A braking resistor has two upright windings side by side on an earthed steel panel. This part joins their upper ends in series.

- Contacts: two facing level legs of stainless 304, 6 mm high and 1.5 mm thick, 99.4 mm apart. They are flat from 29 to 56 mm in front of the panel. On the left leg, a 2.3 mm wire fills the part beyond 44 mm.
- Current: 50 A for 12 s every 240 s, at up to 840 V DC to earth.
- Heat, estimated: air 225 °C, panel 170 °C. Ceramic carries the legs, so growth must not load it heavily.
- Above: earthed flanges, 14 mm over the legs' mid-height. Keep 8 mm of air after movements of 2.9 mm.
- Below: a live turn, 4.5 mm under mid-height, not to be touched.
- The joints must hold without retightening.
- 2,000 a year.

The link must carry the pulse without pushing hard on the legs as it heats. I laser cut it from 1.5 mm stainless 304, the legs' own steel, fold it and tumble it. It is left bare for welding, as a weld needs no retightening.

At 6 mm wide it matches the legs, leaving 11 mm to the flanges above and 1.5 mm to the turn below. The 9 mm² section has about 10 milliohm between the feet when hot. A pulse puts in 50² x 0.010 x 12 = 300 J, which warms the 7.6 g there by about 75 K.

From cold to 300 °C, the link grows about 0.3 mm more than the panel. A straight strip would press that into the ceramic. I bow it 18 mm forward, so it bends instead: 12 x 180,000 x 1.69 x 0.29 / (104 x 18²) gives about 30 N.

Each foot lies flat on its leg for 8.9 mm, and the left one stays about 3 mm clear of the wire's end. Inside bend radii are 1.5 mm, one thickness.

The part in FreeCAD (millimetres):

```python
"""Series link. Welded to the facing legs of the two windings' upper bands; its bow takes up its growth.

The origin lies midway between the legs, at their mid-height and 35 mm in front of the panel; Y points to the panel, Z up.
"""

import math

import FreeCAD as App
import Part
from FreeCAD import Vector

THICK = 1.5
ELEMENT_X = 61
WIRE = 2.3
WRAP_R = 10.5
BAND_W = 6
CEMENT_BED = 0.15
JOGGLE = 2
STRIP_W = 12
LINK_BOW = 18
CROWN_R = WRAP_R + WIRE / 2  # the wire lies flush in its groove
BAND_R = CROWN_R + CEMENT_BED
LEG_X = BAND_R + THICK - JOGGLE  # outer face of a band's leg
LINK_X = ELEMENT_X - LEG_X - THICK / 2
LINK_LINE = [(-LINK_X, STRIP_W / 2), (-LINK_X, THICK - STRIP_W / 2), (0, THICK - STRIP_W / 2 - LINK_BOW),
             (LINK_X, THICK - STRIP_W / 2), (LINK_X, STRIP_W / 2)]


def folded(t, *points):
    """Section of a folded sheet from the corners of its middle line."""
    radius = 1.5 * t
    points = [Vector(x, y, 0) for x, y in points]
    dirs = [(b - a).normalize() for a, b in zip(points, points[1:])]
    normals = [Vector(-d.y, d.x, 0) for d in dirs]
    edges, starts, ends = [], [], []
    for side in (-t / 2, t / 2):
        start = points[0] + normals[0] * side
        starts.append(start)
        for i, corner in enumerate(points[1:-1]):
            u, v = dirs[i], dirs[i + 1]
            half = u.getAngle(v) / 2
            setback = radius * math.tan(half)
            inward = (v - u).normalize()
            centre = corner + inward * (radius / math.cos(half))
            bend_start = corner - u * setback + normals[i] * side
            bend_end = corner + v * setback + normals[i + 1] * side
            bend_mid = centre - inward * (bend_start - centre).Length
            edges.append(Part.makeLine(start, bend_start))
            edges.append(Part.Arc(bend_start, bend_mid, bend_end).toShape())
            start = bend_end
        end = points[-1] + normals[-1] * side
        edges.append(Part.makeLine(start, end))
        ends.append(end)
    edges += [Part.makeLine(*starts), Part.makeLine(*ends)]
    return Part.Face(Part.Wire(Part.sortEdges(edges)[0]))


section = folded(THICK, *LINK_LINE)
section.translate(Vector(0, 0, -BAND_W / 2))
link = section.extrude(Vector(0, 0, BAND_W))

result = link
Part.show(result)
```
